Needed: the carrier of a mower's cutter motor, which slides vertically in a fixed guide. Datum: its underside, on the motor's axis.

- Motor: 52 mm across, 50 mm high, 0.5 kg, 0.2 Nm peak in drive; up to about 1.9 Nm when its windings are shorted to stop the blades (34 A at 0.055 Nm/A). Its face lies 3 mm above the datum, with a 22 mm spigot 2.5 mm long and four M4 threads at radius 18 mm. An O-ring 44 x 2 mm seals beneath it. Its lead, 4 mm thick, comes down inside the cup at radius 40.5 mm.
- Guide: bore 92.7 mm at its lower edge, widening upward by 0.5° a side. Two opposite ways are 3.2 mm wide and reach radius 49.5 mm; above them, slots 7.6 mm wide reach radius 54.8 mm, and their floor, 12.3 mm above the guide's lower edge, is the lower stop.
- The guide's lower edge lies 63 mm above the datum at the lowest setting, 23 mm at the highest.
- A threaded sleeve, 69 mm outside, comes down round the motor to 41 mm above the datum.
- A lifting nut sits on top, with 3.3 mm holes at radius 51 mm.
- A guard hangs below, with three 4.4 mm holes at radius 34 mm.
- A rubber bellows round the cup closes the gap to the guide. The guard clamps its flange, 1.2 mm thick, against the cup's underside from radius 40 mm outward.
- Wet grass below, dry inside.
- 60,000 a year.

The cup must slide freely, stay round and keep water from the motor. PA6-GF30 is stiff and tough, and two mould jaws form the outside without draft, so the guide's lower edge holds it equally at every height.

It is 92 mm across: 0.35 mm of play a side at the guide's lower edge. At 85.5 mm high it still has 22 mm inside the guide at the lowest setting. Inside, the wall leaves room for the sleeve round the motor and for the motor's lead outside that.

Two keys, 3 mm wide, stop it turning; the 1.9 Nm of braking at 47 mm is about 20 N on each. Two ears at the top take the nut's screws and land on the guide's stop.

The 3 mm floor has a groove 1.55 mm deep, which squeezes the 2 mm O-ring by 22 %. The guard's three screw holes are blind, in bosses 13.5 mm high, so they let no water in.

The model, in OpenSCAD:

```openscad
// Motor cup. z is measured up from the blades; the datum, the cup's underside, lies at z = 25.5.

$fn = 180;

SIDES = [1, -1];
DRAFT = 1;
SMALL = [2.3, 3.3, 6.4];
LARGE = [3.1, 4.4, 8.2];
CUP_R = 46;
CUP_Z = [25.5, 111];
EAR_R = 51;
KEY = [3, 49];
MOTOR_SCREW_R = 18;
GUARD_SCREW_R = 34;
MOTOR_RING = [44, 2];
MOTOR_GROOVE = [2.7, 1.55];

z0 = CUP_Z[0];
z1 = CUP_Z[1];

// A round boss or hole that is d across at z1 and widens toward z0.
module cone(z0, z1, d, draft = DRAFT) {
    h = abs(z1 - z0);
    translate([0, 0, z0])
        mirror([0, 0, z1 > z0 ? 0 : 1])
            cylinder(h = h, r1 = d / 2 + h * tan(draft), r2 = d / 2);
}

// The cored hole of a thread-forming screw; it narrows from its mouth.
module pilot(mouth, end, size) {
    cone(mouth, end, size[0] + 0.12 - 2 * abs(end - mouth) * tan(0.6), 0.6);
}

module guard_screws() {
    for (k = [0:2])
        rotate([0, 0, 90 + 120 * k]) translate([GUARD_SCREW_R, 0, 0]) children();
}

module motor_screws() {
    for (k = [0:3])
        rotate([0, 0, 45 + 90 * k]) translate([MOTOR_SCREW_R, 0, 0]) children();
}

module ring(bore, outside, height, z = 0) {
    translate([0, 0, z])
        linear_extrude(height)
            difference() {
                circle(d = outside);
                circle(d = bore);
            }
}

module shell() {
    difference() {
        union() {
            cone(z0, z1, 2 * CUP_R, 0);
            translate([-KEY[1], -KEY[0] / 2, z0])
                cube([2 * KEY[1], KEY[0], z1 - z0]);
            translate([0, 0, z1 - 10])
                linear_extrude(10)
                    hull()
                        for (side = SIDES)
                            translate([side * EAR_R, 0]) circle(d = SMALL[2]);
        }
        cone(z1 + 1, z0 + 3, 2 * CUP_R - 6.2, 0.5);
    }
}

difference() {
    union() {
        shell();
        guard_screws() cone(z0 + 2, z0 + 13.5, LARGE[2]);
    }
    guard_screws() pilot(z0 - 0.5, z0 + 11.5, LARGE);
    for (side = SIDES)
        translate([side * EAR_R, 0, 0]) pilot(z1 + 0.5, z1 - 8.4, SMALL);
    motor_screws() cone(z0 - 1, z0 + 4, 4.3, 0);
    cone(z0 - 1, z0 + 4, 22.1, 0);
    // Groove of the O-ring under the motor
    ring(MOTOR_RING[0], MOTOR_RING[0] + 2 * MOTOR_GROOVE[0], 2, z0 + 3 - MOTOR_GROOVE[1]);
}
```
